Depths are from the flange's top.
- Job: hold and meter 10 mL in a throwaway dispenser tip, 200 µL per millimetre of piston travel, ±0.7% over 50 mm. Show the filling every 2 mL, read at the lip's edge, with zero where the piston is 2.3 mm up.
- Piston, when empty: flat face 82 mm down; seal lip, 16.15 mm free diameter, 0.5 mm deeper; below the face a cone 17 mm long, 2.5 to 1.86 mm across. It rises 56.3 mm, at up to 20 mm/s.
- Dispenser: flange 24 x 4 mm on two hooks; seven even noses, pointed upward, outside a 21.7 mm ring; 14 code places, 0.8 mm steps, raised at 0 (over a gap), 2, 4, 7, 9, 11, anticlockwise. A 16.1 mm sleeve enters 6 mm.
- Reaches the floor of a tube 40 mm deep, narrowing from 9 to 3 mm.
- 60 N from the piston; 3 N sideways at the outlet; 3 bar; water, ethanol.
- 5 million a year.

Metering fixes the bore: 200 mm² is 15.96 mm across. It has no draft, because a taper would make the doses unequal. Above the lip's travel it opens to 16.2 mm and more, for the sleeve and for leading the lip in.

Translucent medical PP shows the liquid and stands ethanol. Injection moulding with a straight pull and parting at the flange's rim leaves no seam along tube or nozzle. A groove from below cores the flange.

The floor lies 82 mm down and stops the piston's face. A gutter 0.6 mm deep takes the lip's end. The nozzle is 45 mm long, and its bore widens from 1.7 to 3.3 mm, which clears the cone by 0.4 mm a side. The 0.9 mm outlet needs about 0.26 bar of suction for water at full speed. Six ramped ticks, 0.1 mm deep and 10 mm apart, should strip from the mould without slides.

CAD program (CadQuery, mm):

```python
"""Barrel, drawn along z from the outlet at z = 0 up to the flange's top at z = 128.5."""

from math import degrees, radians, tan
import cadquery as cq

DRAFT, EDGE_R, SMALL_R, FINE_R = 1, 0.5, 0.3, 0.2
SLOPE = tan(radians(DRAFT))
END_D, END_L = 1.8, 4
NOZZLE_D, NOZZLE_ROOT_D, NOZZLE_L = 3.1, 5.4, 45
TUBE_D, TUBE_TOP_D, SHOULDER_RISE = 17.4, 17.8, 0.2
OUTLET_D, NOZZLE_BORE, THROAT_D = 0.9, 1.7, 3.3
FLOOR_Z = 46.5  # inner face of the shoulder, which stops the piston and carries the nozzle
GUTTER_W, GUTTER_H = 0.5, 0.6  # takes the lip's end when the piston is home
BORE = 15.96  # 200 mm2, without draft so that all doses are equal
BORE_TOP_Z, TRANSITION_L = 113, 3  # leads the lip into the running bore
CENTRING_D, MOUTH_D, MOUTH_CHAMFER = 16.2, 16.4, 0.3  # takes the dispenser's centring sleeve, 16.1 x 14.8
FLANGE_D, FLANGE_Z, FLANGE_H = 24, 124.5, 4
NOSES, NOSE_BASE, NOSE_TOP = 7, 8.4, 0.2  # pointed, so that the guides slide off and turn the code to the sensors
CODE_D, CODE_STEP, CODE_W, CODE_ANGLE = 21.7, 0.8, 4.4, 60  # pads that press the sensors
CODE_RAISED = (0, 2, 4, 7, 9, 11)
SLEEVE_D, SLEEVE_H = 18.2, 0.3  # mouth sleeve
GROOVE_W, GROOVE_H = 1.1, 2  # cores the flange out from below
GATE_RECESS_W, GATE_RECESS_DEPTH = 2, 0.4  # keeps the stubs of two opposed gates off the socket
FLANGE_TOP_Z = FLANGE_Z + FLANGE_H
RIM_Z = FLANGE_Z + EDGE_R
TICKS, TICK_Z, TICK_PITCH, TICK_TURN = 6, 48.3, 10, -100
TICK_DEPTH, TICK_RAMP = 0.1, 35
TICK_L, TICK_L_STEP, TICK_W, TICK_W_STEP = 2, 0.5, 0.6, 0.1
TICK_ZS = [TICK_Z + i * TICK_PITCH for i in range(TICKS)]


def tube_radius(z):
    """Outside radius of the tube at height z."""
    return (TUBE_D + (TUBE_TOP_D - TUBE_D) * (z - NOZZLE_L) / (FLANGE_Z - NOZZLE_L)) / 2


def corners(first, *others):
    selector = cq.NearestToPointSelector((*first, 0))
    for point in others:
        selector = selector + cq.NearestToPointSelector((*point, 0))
    return selector


recess_z = FLANGE_TOP_Z - CODE_STEP
mouth_z = recess_z + SLEEVE_H
groove_r, groove_z = TUBE_TOP_D / 2 + GROOVE_W, FLANGE_Z + GROOVE_H
root, shoulder = (NOZZLE_ROOT_D / 2, NOZZLE_L), (TUBE_D / 2, NOZZLE_L + SHOULDER_RISE)
gutter_r, gutter_z = BORE / 2 - GUTTER_W, FLOOR_Z - GUTTER_H
gutter = [(BORE / 2, gutter_z), (gutter_r, gutter_z), (gutter_r - FINE_R, FLOOR_Z)]
throat = (THROAT_D / 2, FLOOR_Z)
groove = [(TUBE_TOP_D / 2, groove_z), (groove_r, groove_z)]

# one alignment nose, narrowing upward
rim_edge = [(FLANGE_D / 2, FLANGE_Z), (FLANGE_D / 2 - FLANGE_H * SLOPE, FLANGE_TOP_Z)]
rim = (
    cq.Sketch()
    .polygon([(CODE_D / 2, FLANGE_Z), *rim_edge, (CODE_D / 2, FLANGE_TOP_Z), (CODE_D / 2, FLANGE_Z)])
    .vertices(corners(*rim_edge))
    .fillet(SMALL_R)
    .reset()
)
nose_outline = (
    cq.Workplane("XZ")
    .polyline([
        (-NOSE_BASE / 2, FLANGE_Z), (NOSE_BASE / 2, FLANGE_Z), (NOSE_BASE / 2, RIM_Z),
        (NOSE_TOP / 2, FLANGE_TOP_Z), (-NOSE_TOP / 2, FLANGE_TOP_Z), (-NOSE_BASE / 2, RIM_Z),
    ])
    .close()
    .extrude(-FLANGE_D)
)
nose = cq.Workplane("XZ").placeSketch(rim).revolve(360, (0, 0), (0, 1)).intersect(nose_outline)

# one raised code pad with rounded ramps
ramp = (
    cq.Sketch()
    .trapezoid(CODE_W, CODE_STEP, CODE_ANGLE)
    .vertices(">Y")
    .fillet(EDGE_R)
    .reset()
)
code_ring = (
    cq.Workplane("XY", origin=(0, 0, FLANGE_Z))
    .circle(CODE_D / 2)
    .circle(TUBE_TOP_D / 2)
    .extrude(2 * FLANGE_H)
)
pad = (
    cq.Workplane("XZ", origin=(0, 0, recess_z + CODE_STEP / 2))
    .placeSketch(ramp)
    .extrude(FLANGE_D)
    .intersect(code_ring)
)

# the wall: up the outside, over the flange and down the bore
wall_points = [
    (OUTLET_D / 2, 0), (END_D / 2, 0), (NOZZLE_D / 2, END_L), root, shoulder,
    *groove, (groove_r + GROOVE_H * SLOPE, FLANGE_Z),
    (CODE_D / 2 + FLANGE_H * SLOPE, FLANGE_Z), (CODE_D / 2, recess_z),
    (SLEEVE_D / 2, recess_z), (SLEEVE_D / 2, mouth_z),
    (MOUTH_D / 2 + MOUTH_CHAMFER, mouth_z), (MOUTH_D / 2, mouth_z - 2 * MOUTH_CHAMFER),
    (CENTRING_D / 2, BORE_TOP_Z + TRANSITION_L), (BORE / 2, BORE_TOP_Z),
    *gutter, throat, (NOZZLE_BORE / 2, END_L),
]
wall = (
    cq.Sketch()
    .polygon([*wall_points, wall_points[0]])
    .vertices(corners(root, shoulder, throat))
    .fillet(EDGE_R)
    .reset()
    .vertices(corners(*groove))
    .fillet(SMALL_R)
    .reset()
    .vertices(corners(*gutter))
    .fillet(FINE_R)
    .reset()
)
barrel = cq.Workplane("XZ").placeSketch(wall).revolve(360, (0, 0), (0, 1))
for i in range(NOSES):
    barrel = barrel.union(nose.rotate((0, 0, 0), (0, 0, 1), i * 360 / NOSES))
for place in CODE_RAISED:
    barrel = barrel.union(pad.rotate((0, 0, 0), (0, 0, 1), place * 180 / NOSES))

# gate recesses
barrel = barrel.cut(
    cq.Workplane("XY", origin=(0, 0, FLANGE_Z))
    .pushPoints([(FLANGE_D / 2, 0), (-FLANGE_D / 2, 0)])
    .rect(2 * GATE_RECESS_DEPTH, GATE_RECESS_W)
    .extrude(FLANGE_H)
)

# ticks
for i, z in enumerate(TICK_ZS):
    arc = degrees((TICK_L + i * TICK_L_STEP) / tube_radius(z))
    width = TICK_W + i * TICK_W_STEP + 2 * TICK_DEPTH / tan(radians(TICK_RAMP))
    profile = (
        cq.Sketch()
        .push([(tube_radius(z), z)])
        .trapezoid(width, 2 * TICK_DEPTH, TICK_RAMP, angle=90)
        .reset()
    )
    tick = cq.Workplane("XZ").placeSketch(profile).revolve(arc, (0, 0), (0, 1))
    barrel = barrel.cut(tick.rotate((0, 0, 0), (0, 0, 1), TICK_TURN - arc / 2))

result = barrel
```
